Two equal boxes at the rear of a robot's foot take the cabinet's plugs, one for power and one for data. One design must serve both. Datum: centre of the mounting face, y up, z outward. The wall behind takes M8 screws at (±28, -70). An M40 cable gland leaves through the back at (0, 56), with a lock nut 46 mm across flats. In front comes a 116 x 180 mm lid with M4 screws at (±49, ±81); its connector reaches 12 mm inward. The data box holds a 96 x 116 mm board, centred at y = -13, with M3 screws at (±38, -57) and (±38, 40) and sockets 9 mm high. The power box needs three M5 earth points. The boxes stand 140 mm apart, centre to centre. IP65, with cables being tugged. 600 a year.

Serving both uses means one casting with the bosses of both: four for the board and three for earth, all ending 16 mm above the back. That leaves at least 16 mm between the board's sockets and the depth that a connector may take, for wires to bend.

A356 is sand-cast at this volume, with 6 mm walls and floor and 1.5° of draft. The box grows from 113 x 177 mm at the back to about 116 x 180 at the rim, so it matches the lid and leaves 24 mm to its twin. It is 55 mm deep.

Columns in the corners carry the M4 threads, which are blind, so no water follows them inside. The gland's hole is 40.5 mm. The two M8 holes have 16 mm spot faces, wide enough for a sealing washer under each head. Rim, back and boss tops are machined, since the gasket, the wall and the earth terminals need flat faces.

The model, in build123d:

```python
"""Junction box."""

import math
from collections import namedtuple
from build123d import *

AHEAD = (1, 0, 0)
BACK = (-1, 0, 0)
LEFT = (0, 1, 0)
UP = (0, 0, 1)
DOWN = (0, 0, -1)
PITCH = {3: 0.5, 4: 0.7, 5: 0.8, 6: 1, 8: 1.25, 10: 1.5, 12: 1.75, 16: 2, 20: 2.5, 40: 1.5}
CLEAR = {3: 3.4, 4: 4.5, 5: 5.5, 6: 6.6, 8: 9, 10: 11, 12: 13.5, 20: 22}
DRAFT = 1.5
DRILL_POINT = 140
Holes = namedtuple("Holes", "name how d depth way spots blind head", defaults=(False, None))


def facing(way, origin=(0, 0, 0)):
    """The plane through origin that looks along way."""
    return Plane(origin, x_dir=LEFT if way in (AHEAD, BACK) else None if way[0] else AHEAD, z_dir=way)


def earth_hole(way, *spots, head=None):
    """The thread for an earth terminal; its seat is kept free of paint."""
    return Holes("earth screws", "tap", 5, 10, way, [Vector(spot) for spot in spots], True, head)


BOX_W = 116
BOX_H = 180
BOX_D = 55
BOX_WALL = 6
BOX_FLOOR = 6
BOX_SCREW_X = 28
BOX_SCREW_Y = -70
GLAND_Y = 56
GLAND_D = 40
EARTH_SPOTS = [(34, 53), (34, 68), (-34, 53)]  # from the connector, to the trunk, to the base
LID_R = 9
LID_SPOTS = [(x * (BOX_W / 2 - LID_R), y * (BOX_H / 2 - LID_R)) for x in (-1, 1) for y in (-1, 1)]
BOARD_Y = -13
BOARD_Z = 16
BOARD_SPOTS = [(x, y) for x in (-38, 38) for y in (-44, 53)]
BOX_HOLES = [
    Holes("lid screws", "tap", 4, 10, UP, [Vector(x, y, BOX_D) for x, y in LID_SPOTS], True),
    Holes("board screws", "tap", 3, 8, UP, [Vector(x, y + BOARD_Y, BOARD_Z) for x, y in BOARD_SPOTS], True),
    Holes("foot screws", "drill", CLEAR[8], BOX_FLOOR - 1.5, UP, [Vector(x, BOX_SCREW_Y, BOX_FLOOR - 1.5) for x in (-BOX_SCREW_X, BOX_SCREW_X)], head=(16, 3)),
    Holes("gland", "drill", GLAND_D + 0.5, BOX_FLOOR, DOWN, [Vector(0, GLAND_Y, 0)]),
    earth_hole(UP, *((x, y, BOARD_Z) for x, y in EARTH_SPOTS)),
]


def outline(points):
    """A face in XY through the points; a third number chamfers that corner, or rounds it if negative."""
    corners = []
    for before, here, after in zip([points[-1], *points], points, [*points[1:], points[0]]):
        p = Vector(here[:2])
        a, b = (Vector(before[:2]) - p).normalized(), (Vector(after[:2]) - p).normalized()
        size, half = here[2] if len(here) > 2 else 0, math.radians(a.get_angle(b)) / 2
        back = size if size >= 0 else -size / math.tan(half)
        crown = p + (a + b).normalized() * (size - size / math.sin(half)) if size < 0 else None
        corners.append((p + a * back, crown, p + b * back))
    edges = []
    for (start, crown, end), (following, _, _) in zip(corners, [*corners[1:], corners[0]]):
        if (end - start).length > 1e-6:
            edges.append(Edge.make_line(start, end) if crown is None else Edge.make_three_point_arc(start, crown, end))
        edges.append(Edge.make_line(end, following))
    return Face(Wire(edges))


def turned(profile, at=Plane.XY):
    """The solid of a (radius, height) outline about the plane's normal."""
    side = Plane(at.origin, x_dir=at.x_dir, z_dir=-at.y_dir)
    return Solid.revolve(side * outline(profile), 360, Axis(at.origin, at.z_dir))


def cut(*solids):
    for solid in solids:
        add(solid, mode=Mode.SUBTRACT)


def pilot_drill(holes):
    """Diameter and full depth of the drill that goes first."""
    if holes.how == "tap":
        return holes.d - PITCH[holes.d], holes.depth + 3 * PITCH[holes.d] * holes.blind
    return (holes.d - 0.2, holes.depth + 0.6 * holes.blind) if holes.how == "ream" else (holes.d, holes.depth)


def drill(table):
    """Cuts a table of holes into the piece that is being built."""
    for holes in table:
        d, depth = pilot_drill(holes)
        mouth = [(0, holes.head[1]), (holes.head[0] / 2, holes.head[1]), (holes.head[0] / 2, 0)] if holes.head else [(0, 0)]
        step = [(d / 2, -holes.depth), (d / 2, -depth)] if depth > holes.depth else []
        point = d / 2 / math.tan(math.radians(DRILL_POINT / 2)) * holes.blind
        profile = [*mouth, (holes.d / 2, 0), (holes.d / 2, -holes.depth), *step, (0, -depth - point)]
        add([turned(profile, facing(holes.way, spot)) for spot in holes.spots], mode=Mode.SUBTRACT)


def rounded(w, h, r, x=0, y=0):
    return outline([(x + u * w / 2, y + v * h / 2, -r) for u, v in ((-1, -1), (1, -1), (1, 1), (-1, 1))])


def drafted(w, h, r, at, start, end, angle=DRAFT):
    """A rounded block that is w by h at end and grows toward start."""
    grow = abs(end - start) * math.tan(math.radians(angle))
    return Solid.make_loft([at.offset(z) * rounded(w + 2 * g, h + 2 * g, r + g).outer_wire() for z, g in ((start, grow), (end, 0))], ruled=True)


def cone(at, d, start, end, angle=3):
    """A cast boss that is d across at end."""
    return turned([(0, start), (d / 2 + abs(end - start) * math.tan(math.radians(angle)), start), (d / 2, end), (0, end)], at)


def box_outside(stock=0):
    return drafted(BOX_W - 3, BOX_H - 3, 8, Plane.XY, BOX_D + stock, -stock)


def box_room(stock=0):
    with BuildPart() as room:
        add(drafted(BOX_W - 3 - 2 * BOX_WALL, BOX_H - 3 - 2 * BOX_WALL, 5, Plane.XY, BOX_D + 5, BOX_FLOOR))
        fillet(room.edges().group_by(Axis.Z)[0], 3)
        cut(*(cone(Plane((x, y, 0)), 13, 2, BOX_D + 6, 2) for x, y in LID_SPOTS))
        cut(*(cone(Plane((x, y + BOARD_Y, 0)), 8, 2, BOARD_Z + stock) for x, y in BOARD_SPOTS), *(cone(Plane((x, y, 0)), 11, 2, BOARD_Z + stock) for x, y in EARTH_SPOTS))
    return room.part


with BuildPart() as box:
    add(box_outside())
    cut(box_room())
    drill(BOX_HOLES)

result = box.part
```
